This frame carries the control panel on a water bath's upright steel wall, which has an outside radius of 239.3 mm, a 68.6 × 91.6 mm opening and a foremost line 5.5 mm in front of our datum, the panel's middle at the level of the circuit board's face. On the board stand two displays, 20.2 × 16 × 7 mm, at (±19, 26.5), a 3 mm lamp between them and three 8.5 mm high switches at x = -19.5, 0 and 19.5, y = 6.5; 2.9 mm screws hold it at (±22, 14) and (±27, -27). Two leaf springs behind the wall pull the frame on with 13 N a tip, by 2.9 mm screws at (±24, ±42), 0.7 mm behind the datum. In front it takes a 71 × 87 mm film over a lens of 66 × 21.5 × 0.5 mm and a keypad of 66 × 17.5 × 1 mm. Oily, wet fingers press it; 30,000 a year.

It sits next to mains wiring, so I choose flame-retardant polycarbonate, injection moulded with 2 mm walls and 2° of draft on its sides.

The skirt is cut to the wall's 239.3 mm radius and so closes against it all round, hiding the opening under an outline of about 83 × 100 mm. At the middle it stands 4.5 mm proud.

The face lies 0.8 mm below the frame, which protects the film's edge. Shallow recesses, 0.5 and 1 mm deep, let lens and keypad lie flush under it. Openings behind them pass light and switch stems.

Four 7 mm bosses reach back to the leaf springs. Two cross ribs, 68 mm long, brace them and fit the opening with 0.3 mm of play at each end, so they also locate the frame. Four more bosses end at the datum and carry the board. All holes are cored for tapping screws.

The part in CadQuery (millimetres):

```python
"""Bezel."""

from math import radians, tan
import cadquery as cq

LENGTH, WIDTH, END_R = 378, 270, 106
END_X = LENGTH / 2 - END_R
SIDE_Y = (END_X**2 - (WIDTH / 2 - END_R) ** 2) / (WIDTH - 2 * END_R)
SIDE_R = WIDTH / 2 + SIDE_Y
DRAFT, ROOT_R = 1, 0.7  # of the mouldings
SMALL_PILOT = 2.45
SMALL_BOSS = 6
SHELL_T = 0.5
CUTOUT_W = 68.6
PANEL_Y = -129.5
BEZEL_W, BEZEL_H, BEZEL_R, BEZEL_DEPTH, FRAME_W, FACE_Z = 83, 100, 10, 10, 3.5, 9.2
BEZEL_T = 2
INLAY_W = 66
LENS_H = 21.5
LENS_T = 0.5
KEYPAD_H = 17.5
KEYPAD_T = 1
WINDOW_W = 24.5
WINDOW_H = 18.5
WINDOW_X = 19
WINDOW_Y = 26.5
KEY_Y, KEYS = 6.5, [(-19.5, 13.5, 10.5), (0, 14.5, 14.5), (19.5, 13.5, 10.5)]  # minus, on/off, plus: x, width, height
BEZEL_SCREWS = [(x, y) for x in (-24, 24) for y in (-42, 42)]
BEZEL_BOSS, BEZEL_RIB_T, BEZEL_RIB_Z, CUTOUT_PLAY = 7, 1.2, 1, 0.3
RETAINER_L = 82
TIP_L = 6
TIP_ANGLE = 20
DISPLAY_SCREWS = [(-22, 14), (22, 14), (-27, -27), (27, -27)]
WINDOWS = [(-WINDOW_X, WINDOW_Y), (WINDOW_X, WINDOW_Y)]
TIP_H = TIP_L * tan(radians(TIP_ANGLE))
RETAINER_Z = PANEL_Y - SIDE_Y + ((SIDE_R - SHELL_T) ** 2 - (RETAINER_L / 2) ** 2) ** 0.5 - TIP_H


def rounded_rect(width, height, radius):
    """A rectangle with rounded corners."""
    return cq.Sketch().rect(width, height).vertices().fillet(radius)


def core_pin(d, length):
    """The room of a moulded blind hole that rises from z = 0, with draft about its mean diameter."""
    spread = length / 2 * tan(radians(0.6 * DRAFT))
    return cq.Solid.makeCone(d / 2 + spread, d / 2 - spread, length)


def roots(moulding, z):
    """The edges where bosses and ribs stand on the floor at that height."""
    level = [f for f in moulding.faces("|Z").vals() if abs(f.Center().z - z) < 0.01]
    floor = max(level, key=lambda f: f.Area())
    return [edge for wire in floor.innerWires() for edge in wire.Edges()]


def bezel_body():
    """The bezel's outside, before it is cored out and fitted to the shell."""
    body = (
        cq.Workplane("XY")
        .placeSketch(rounded_rect(BEZEL_W + 0.5, BEZEL_H + 0.5, BEZEL_R))
        .extrude(BEZEL_DEPTH, taper=2 * DRAFT)
        .faces(">Z")
        .edges()
        .fillet(1.5)
    )
    body = body.cut(
        cq.Workplane("XY", origin=(0, 0, BEZEL_DEPTH))
        .placeSketch(rounded_rect(BEZEL_W - 2 * FRAME_W, BEZEL_H - 2 * FRAME_W, BEZEL_R - 2.5))
        .extrude(FACE_Z - BEZEL_DEPTH, taper=30)
    )
    for y, height, depth in ((WINDOW_Y, LENS_H, LENS_T), (KEY_Y, KEYPAD_H, KEYPAD_T)):  # recesses
        body = body.cut(
            cq.Workplane("XY", origin=(0, y, FACE_Z)).rect(INLAY_W + 1, height + 1).extrude(-depth)
        )
    return body


inside = FACE_Z - BEZEL_T
cavity = (
    cq.Workplane("XY")
    .placeSketch(rounded_rect(BEZEL_W + 0.5 - 2 * BEZEL_T, BEZEL_H + 0.5 - 2 * BEZEL_T, BEZEL_R - BEZEL_T))
    .extrude(inside, taper=2 * DRAFT)
    .faces(">Z")
    .edges()
    .fillet(0.8)
)
bezel = bezel_body().cut(cavity)
bezel = bezel.cut(  # the skirt lies on the shell
    cq.Workplane("XZ", origin=(0, 0, PANEL_Y - SIDE_Y)).circle(SIDE_R).extrude(BEZEL_H, both=True)
)
bezel = bezel.union(
    cq.Workplane("XY", origin=(0, 0, inside))
    .pushPoints([(0, y) for _, y in BEZEL_SCREWS[:2]])
    .slot2D(CUTOUT_W - 2 * CUTOUT_PLAY, BEZEL_RIB_T)  # braces the bosses against the retainer
    .extrude(BEZEL_RIB_Z - inside, taper=0.6 * DRAFT)
)
for z, boss, places in ((RETAINER_Z, BEZEL_BOSS, BEZEL_SCREWS), (0, SMALL_BOSS, DISPLAY_SCREWS)):
    screws = cq.Workplane("XY", origin=(0, 0, z)).pushPoints(places)
    bezel = bezel.union(screws.eachpoint(cq.Solid.makeCone(boss / 2, boss / 2 + 0.15, inside - z)))
    bezel = bezel.cut(screws.eachpoint(core_pin(SMALL_PILOT, inside - z + 0.2)))
bezel = bezel.newObject(roots(bezel, inside)).fillet(ROOT_R)

windows = (
    cq.Sketch()
    .push(WINDOWS)
    .rect(WINDOW_W - 1.5, WINDOW_H - 1.5)
    .reset()
    .vertices()
    .fillet(1)
)
bezel = bezel.cut(
    cq.Workplane("XY", origin=(0, 0, inside)).placeSketch(windows).extrude(BEZEL_T, taper=3)
)
bezel = bezel.cut(
    cq.Workplane("XY", origin=(0, WINDOW_Y, inside)).circle(1.8).extrude(BEZEL_T, taper=3)
)
for x, width, height in KEYS:
    bezel = bezel.cut(
        cq.Workplane("XY", origin=(x, KEY_Y, inside))
        .ellipse(width / 2 - 1.5, height / 2 - 1.5)
        .extrude(BEZEL_T, taper=3)
    )

result = bezel
```
